- Closes a drone's 32 g battery pack and hangs it under the aircraft. It must be V-0 material.
- Datum: front centre of the pack, at the tub's rim; y aft, z up, mm.
- Tub: 30 wide, 69 long, 1 mm walls; front corners 2.4 radius, rear 6. The joint must be permanent, without screws.
- Four hooks on the aircraft, centred at y 8.5 and 45, each 7 long, with the top of the rear 2.5 ramped down. Their lips reach in from the hooks' sides, at 15.65 from the centre, to 14.45, slant back to 14.85 over the rear 2.5, and fill z 0.25 to 1.75. The pack slides in forward.
- The belly is at z 3.1. A latch drops behind the pack, down to z 1.8.
- Circuit board in the tub: top at z −4.1, centred at y 7.1, to be held down. Sockets at the front (8 wide, up to z −0.5) and right side (USB-C, centred at y 7.1) need room.
- Cell in the tub: 24 g, 25 wide, from y 14.5 to 63.5 and up to z 1.1, with 0.7 above it to swell into. It puts the pack's centre of mass at about y 37.
- A pack put in backwards must stop at the rear hooks.
- In a 1 m drop the pack pulls with 31 N.
- 100,000 a year.

The hooks need a groove, so the lid's plate stands 1.8 mm above the tub's rim on a skirt and overhangs it. The plate is 1 mm thick and 30.8 mm wide, which puts 0.95 mm over each hook. The pack's weight lies near the rear hooks, so in the drop each of these carries 12.5 N about 0.9 mm from the skirt: 11 N·mm over the 4.5 mm that bears, or 0.75 mm³, is 15 MPa, and ABS yields at about 40. The latch catches the plate's rear edge.

The skirt reaches 1.2 mm into the tub and is moulded 0.2 mm oversize per side. Ultrasonic welding melts that into a shear joint, so both pieces are V-0 ABS. The program's result is the lid as welded, with only 0.06 mm left; the mould must be cut to `make_pack_lid(WELD_STOCK)`. Shoulders at both ends land on the rim and end the stroke.

Two lugs fill the groove from y 49 to 54, just behind the rear hooks. Turned round, they meet those hooks 33.5 mm before the pack is home. The lips' slant leaves 0.15 mm to meet at first, which grows to 0.55 mm if the pack is forced 2.5 mm further. A 1.6 mm post ends 0.05 mm above the board, and the skirt is cut away at the sockets. Ramps under the plate's front edges lead it onto the hooks.

CAD program (FreeCAD, mm):

```python
"""Pack lid, in the aircraft's coordinates: the brief's datum is at (0, -20, 13.9), and the right side is at -x."""

import math
import FreeCAD as App
import Part
from FreeCAD import Vector

WALL = 1.0
DRAFT = 1.0  # on walls
INNER_R = WALL / 2  # in the corners between walls
PACK_FRONT = -20
PACK_L = 69
PACK_W = 30
PACK_SEAM = 13.9
PACK_TOP = 16.7
PACK_CORNER = (2.4, 6)
PACK_BOARD_Y = -12.9
PACK_BOARD_Z = 8.8
PLUG_W = 8
PLUG_Z = 9.8
LID_W = 30.8
WELD_DEPTH, WELD_STOCK, WELD_SEAM, SKIRT_T = 1.2, 0.2, 0.06, 1.05  # the lid's ultrasonic shear joint: the moulded interference melts down to the fused seam
PACK_KEY = (29, 34)
BOARD_T = 1.0


def lean(height, angle=DRAFT):
    return abs(height) * math.tan(math.radians(angle))


def pin(at, root, tip, d, draft=DRAFT):
    """An upright boss or hole, d across at its tip and wider by the draft at its root."""
    return Part.makeCone(d / 2, d / 2 + lean(root - tip, draft), abs(root - tip),
                         Vector(*at, tip), Vector(0, 0, root - tip))


def rib(x0, x1, y0, y1, root, tip, draft=0.6):
    """A block of these sizes at its tip, wider by the draft at its root."""
    sections = []
    for z, grow in ((tip, 0), (root, lean(root - tip, draft))):
        a, b, c, d = x0 - grow, x1 + grow, y0 - grow, y1 + grow
        sections.append(Part.makePolygon([Vector(a, c, z), Vector(b, c, z), Vector(b, d, z), Vector(a, d, z), Vector(a, c, z)]))
    return Part.makeLoft(sections, True, True)


def pack_plan(inset, z, width=PACK_W):
    x = width / 2 - inset
    y0, y1 = PACK_FRONT + inset, PACK_FRONT + PACK_L - inset
    r0, r1 = PACK_CORNER[0] - inset, PACK_CORNER[1] - inset
    up = Vector(0, 0, 1)
    return Part.Wire([
        Part.makeLine(Vector(-x + r0, y0, z), Vector(x - r0, y0, z)),
        Part.makeCircle(r0, Vector(x - r0, y0 + r0, z), up, 270, 360),
        Part.makeLine(Vector(x, y0 + r0, z), Vector(x, y1 - r1, z)),
        Part.makeCircle(r1, Vector(x - r1, y1 - r1, z), up, 0, 90),
        Part.makeLine(Vector(x - r1, y1, z), Vector(-x + r1, y1, z)),
        Part.makeCircle(r1, Vector(-x + r1, y1 - r1, z), up, 90, 180),
        Part.makeLine(Vector(-x, y1 - r1, z), Vector(-x, y0 + r0, z)),
        Part.makeCircle(r0, Vector(-x + r0, y0 + r0, z), up, 180, 270),
    ])


def pack_notches(root, tip, draft):
    """For the blade socket at the front, and a USB-C plug's nose (8.4 x 2.6) at the side."""
    return [rib(-PLUG_W / 2 - 0.2, PLUG_W / 2 + 0.2, PACK_FRONT - 0.5, PACK_FRONT + 2.4, root, tip, draft),
            rib(-PACK_W / 2 - 0.5, -PACK_W / 2 + 2.4, PACK_BOARD_Y - 4.7, PACK_BOARD_Y + 4.7, root, tip, draft)]


def make_pack_lid(stock=WELD_SEAM):
    """Its skirt stands by the stock into the tub's wall: as welded or, with WELD_STOCK, as moulded."""
    under, tip, inset = PACK_TOP - WALL, PACK_SEAM - WELD_DEPTH, WALL - WELD_STOCK

    lid = Part.Face(pack_plan(0, under, LID_W)).extrude(Vector(0, 0, WALL))  # its edges run in the aircraft's hooks, and have a lead-in at the front
    lead_in = [(PACK_FRONT, under), (PACK_FRONT + 4, under), (PACK_FRONT, under + 0.5)]
    for way in (1, -1):
        x = way * (PACK_W / 2 + WELD_STOCK) - WALL
        corners = [Vector(x, y, z) for y, z in lead_in + lead_in[:1]]
        lid = lid.cut(Part.Face(Part.makePolygon(corners)).extrude(Vector(2 * WALL, 0, 0)))

    # the keys, and a shoulder at each end: they land on the tub's rim and end the weld's stroke
    keys = Part.makeBox(PACK_W, PACK_KEY[1] - PACK_KEY[0], under - PACK_SEAM, Vector(-PACK_W / 2, PACK_KEY[0], PACK_SEAM))
    shoulder_w = PACK_W - 2 * PACK_CORNER[1]
    shoulders = Part.makeBox(shoulder_w, PACK_L, under - PACK_SEAM, Vector(-shoulder_w / 2, PACK_FRONT, PACK_SEAM))

    skirt = Part.makeLoft([pack_plan(u, z) for u, z in ((WALL - stock - 0.02, under), (WALL - stock, tip + 0.5), (WALL + 0.1, tip))], True, True)
    inside = Part.makeLoft([pack_plan(inset + SKIRT_T - step, z) for step, z in ((-0.02, under), (0, tip + 0.5), (0.25, tip))], True, True)
    lid = lid.multiFuse([keys, shoulders, skirt]).removeSplitter().cut(inside)

    ceiling = max((f for f in lid.Faces if abs(f.CenterOfMass.z - under) < 0.01), key=lambda f: f.Area)
    lid = lid.makeFillet(INNER_R, ceiling.Edges)  # inside the skirt

    for notch in pack_notches(PLUG_Z, PACK_SEAM - 0.3, 0.6):
        lid = lid.cut(notch)
    return lid.fuse(pin((0, PACK_BOARD_Y), PACK_TOP - 0.5, PACK_BOARD_Z + BOARD_T + 0.05, 1.6, DRAFT))  # holds the board down


result = make_pack_lid()
Part.show(result)
```
